- A dark band over the eyes of a toy dinosaur's head, between the green skull and a painted crest.
- Datum: x from the mid-plane, y from the car's rear axle (ahead is negative), z from the floor, in mm.
- Skull, half sections (x, z). At y -199: (0, 68), (5, 61.5), (6, 55). At y -192: (0, 74), (8, 68), (16, 54). At y -179: (0, 78.5), (12, 71), (21, 55).
- Crest: its underside lies 1.5 above the skull. Its lower edge runs from (y -201, z 57) through (-195, 64) and (-187, 69) to (-183, 71).
- The crest's 5.2 mm boss goes down into the skull at x 0, y -185.
- Eyelids: 10.2 across, at y -190.5, z 59.3.
- Snout: its top passes close under the band's front, from (y -201, z 56.4) to (-197, 55.3).
- It must stay put without a screw of its own, and survive knocks.
- 60,000 a year.

The crest is screwed down over this piece, so it can be trapped instead of fastened. Under the crest it is a thin cap, from 0.2 to 1.3 mm above the skull, which leaves 0.2 mm of play on each side. A 5.4 mm notch round the crest's boss, open to the rear, keeps it from shifting sideways.

Below the crest's edge the band thickens to 3.4 mm at the sides and about 1.5 mm across its flat front, so it stands out as a brow and fills the step under the crest. The gap between the two is about 0.1 mm. Notches of 5.4 mm radius in the lower edge fit over the front upper quarter of each eyelid.

It is injection moulded in black ABS, so the colour needs no masking or paint and a scratch doesn't show through. A two-plate mould parts along the lower edge and over the eyes. The notches are open downwards, so no slide is needed.

The model, in build123d:

```python
"""Brow."""

import math
from functools import cache
from build123d import *

DRAFT = 0.8
FAR = 300
SIDES = (1, -1)
BOSS_D = 5.4
SKULL = dict(smooth=(0, 1, 2, 3), breaks=(2, 3, 4), rows=(
    ((0, -198.6, 68.4), (2.2, -198.6, 67.8), (3.8, -198.7, 65.5), (4.8, -198.8, 61.5), (6.2, -199, 55), (7.4, -199.6, 28)),
    ((0, -192, 74), (4.5, -192, 71.8), (8.3, -192, 68), (11.8, -192, 63), (15.6, -192, 54), (16.8, -192, 28)),
    ((0, -179, 78.5), (6, -179, 75.6), (12.2, -179, 70.8), (17.6, -179, 65.5), (21, -179, 55), (21.8, -179, 28)),
    ((0, -174, 79.8), (6.5, -174, 77.2), (13.3, -174, 72.6), (20.2, -174.5, 66.8), (24, -173, 56), (25.3, -173, 28)),
    ((0, -168, 81), (7, -168, 78.8), (14.3, -168, 74.4), (22, -168, 68), (26.8, -169, 57), (28, -169, 28)),
    ((0, -150, 83.5), (7.5, -150, 82.3), (16, -150, 78.5), (24, -150, 70.5), (29.2, -150, 57), (30.4, -150, 28)),
    ((0, -134, 84.5), (8, -134, 83.5), (17.5, -134, 80), (26, -134, 72), (31, -134, 57), (32.2, -134, 28))))
EYE_Y = -190.5
EYE_Z = 59.3
EYE_D = 8
BROW_EDGE = ((-204, 57.4), (-196.6, 55.6), (-195.4, 61.4), (-191.2, 63.8), (-190, 65.4), (-182.2, 67.4))
BROW_FRONT = -200.6
CREST_EDGE = ((-215, 57.4), (-201.2, 57.4), (-195, 63.6), (-194, 66.3), (-187, 69.3), (-183.3, 71.2), (-181.6, 68.6), (-160, 74))
BROW_IN = 0.2
BROW_OFF = 1.3
BROW_RIM = 3.6
CREST_SCREW_Y = -185


def slope(angle):
    return math.tan(math.radians(angle))


def both_sides(half):
    """A whole outline from its half on +x."""
    return (*half, *((-p[0], *p[1:]) for p in half[::-1] if p[0]))


def outline(points, plane=Plane.XY):
    """A closed polygon as a face that looks along the plane's normal."""
    area = sum(a[0] * b[1] - a[1] * b[0] for a, b in zip(points, (*points[1:], points[0])))
    return Face(Wire.make_polygon([plane.from_local_coords(p) for p in (points if area > 0 else points[::-1])]))


def beside(points, by, closed=True):
    """The line that runs at a distance to the left of the given one."""
    points, out = [Vector(p) for p in points], []
    for k, p in enumerate(points):
        ways = [(b - a).normalized() for a, b, there in ((points[k - 1], p, k or closed), (p, points[(k + 1) % len(points)], k + 1 < len(points) or closed)) if there]
        middle = (ways[0] + ways[-1]).normalized()
        out.append((p.X - middle.Y * by / middle.dot(ways[0]), p.Y + middle.X * by / middle.dot(ways[0])))
    return out


def inside(points, by):
    area = sum(a[0] * b[1] - a[1] * b[0] for a, b in zip(points, (*points[1:], points[0])))
    return beside(points, math.copysign(1, area) * by)


def oblong(x, y, length, width):
    return ((x - length / 2, y - width / 2), (x + length / 2, y - width / 2), (x + length / 2, y + width / 2), (x - length / 2, y + width / 2))


def prism(points, start, end, draft=0.0, plane=Plane.XY):
    """The outline drawn from start to end along the plane's normal; with draft it narrows on its way."""
    if not draft:
        return Solid.extrude(outline(points, plane.offset(start)), plane.z_dir * (end - start))
    low = [plane.from_local_coords((*p, start)) for p in points]
    high = [plane.from_local_coords((*p, end)) for p in inside(points, abs(end - start) * slope(draft))]
    sides = [(low[k - 1], low[k], high[k], high[k - 1]) for k in range(len(low))]
    return Solid(Shell([Face(Wire.make_polygon(corners)) for corners in (low, high, *sides)]))


def across(points, start=-FAR, end=FAR, draft=0.0):
    """A side view (y, z), drawn along x."""
    return prism(points, start, end, draft, Plane.YZ)


def under(line):
    """All that lies below a line of the side view."""
    return across(((-FAR, line[0][1]), *line, (FAR, line[-1][1]), (FAR, -FAR), (-FAR, -FAR)))


def post(u, v, d, start, end, draft=DRAFT, plane=Plane.XY):
    """A round boss or core pin, d across at start; with draft it narrows towards its end."""
    seat = Plane(plane.from_local_coords((u, v, start)), z_dir=plane.z_dir * (end - start))
    high = abs(end - start)
    return Solid.make_cone(d / 2, d / 2 - high * slope(draft), high, seat) if draft else Solid.make_cylinder(d / 2, high, seat)


def stud(y, z, d, start, end, draft=DRAFT):
    """A post along x."""
    return post(y, z, d, start, end, draft, Plane.YZ)


def inset(rings, wall):
    """The points of a loft's sections, each moved inwards until all faces that meet there lie one wall further in."""
    count, last = len(rings[0]), len(rings) - 1
    middles = [sum(ring, Vector()) / count for ring in rings]
    fans = [sum(((a - m).cross(b - m) for a, b in zip(ring, ring[1:] + ring[:1])), Vector()).normalized() for ring, m in zip(rings, middles)]
    hand = math.copysign(1, fans[0].dot(middles[1] - middles[0]))
    moved = []
    for i, ring in enumerate(rings):
        moved.append([])
        for j, p in enumerate(ring):
            normals = [(rings[i + a][j] - p).cross(ring[(j + b) % count] - p).normalized() * (a * b * hand) for a in SIDES if 0 <= i + a <= last for b in SIDES]
            normals += [fans[i] * (hand if i == 0 else -hand)] * (2 if i in (0, last) else 0)
            u, v, w = (sum((n * n.dot(axis) for n in normals), axis * 0.03) for axis in (Vector(1, 0, 0), Vector(0, 1, 0), Vector(0, 0, 1)))
            push = sum(normals, Vector()) * wall
            moved[-1].append(p + Vector(push.dot(v.cross(w)), push.dot(w.cross(u)), push.dot(u.cross(v))) / u.dot(v.cross(w)))
    for i in (0, last):
        middle = sum(moved[i], Vector()) / count
        moved[i] = [p - fans[i] * (p - middle).dot(fans[i]) for p in moved[i]]
    return moved


@cache
def lofted(wall, rows, smooth=(), breaks=(), mirrored=True):
    rings = inset([[Vector(p) for p in (both_sides(row) if mirrored else row)] for row in rows], wall)
    count = len(rings[0])
    corners = [j for j in range(count) if (min(j, count - j) if mirrored else j) not in smooth]
    steps = [sum((ring[(j + 1) % count] - ring[j]).length for ring in rings) for j in range(count)]
    sections = []
    for ring in rings:
        edges = []
        for a, b in zip(corners, (*corners[1:], corners[0] + count)):
            points = [ring[j % count] for j in range(a, b + 1)]
            run = [sum(steps[k % count] for k in range(a, j)) for j in range(a, b + 1)]
            edges.append(Edge.make_spline(points, parameters=[s / run[-1] for s in run]) if b > a + 1 else Edge.make_line(*points))
        sections.append(Wire(edges))
    ends = (0, *breaks, len(rings) - 1)
    faces = [face for a, b in zip(ends, ends[1:]) for face in Shell.make_loft(sections[a:b + 1]).faces()]
    return Solid(Shell([Face(sections[0]), *faces, Face(sections[-1])]))


def skin(form, wall=0.0):
    """A solid lofted through the form's rows, one wall inside their surface.
    It is creased along the points that aren't "smooth", and across the rows named in "breaks"."""
    return lofted(wall, **form)


def left_and_right(shapes):
    return [*shapes, *(shape.mirror(Plane.YZ) for shape in shapes)]


def brow_edge():
    return under((*BROW_EDGE, (-182, 72), (-181.4, 95)))


def eye_notches():
    return left_and_right([stud(EYE_Y, EYE_Z, EYE_D + 2.8, 5, 25, 0).fuse(across(oblong(EYE_Y, EYE_Z - 5, EYE_D + 2.8, 10), 5, 25))])


with BuildPart() as rim:
    add(skin(SKULL, -BROW_RIM))
    add(under(beside(CREST_EDGE, -0.12, False)), mode=Mode.INTERSECT)
    add(across(oblong(BROW_FRONT - 20, 60, 40, 40)), mode=Mode.SUBTRACT)
with BuildPart() as brow:
    add([skin(SKULL, -BROW_OFF), rim.part])
    add([skin(SKULL, -BROW_IN), brow_edge(), post(0, CREST_SCREW_Y, BOSS_D + 0.5, 60, 90, 0), prism(oblong(0, CREST_SCREW_Y + 4, BOSS_D, 8), 60, 90)], mode=Mode.SUBTRACT)
    add(eye_notches(), mode=Mode.SUBTRACT)

result = brow.part
```
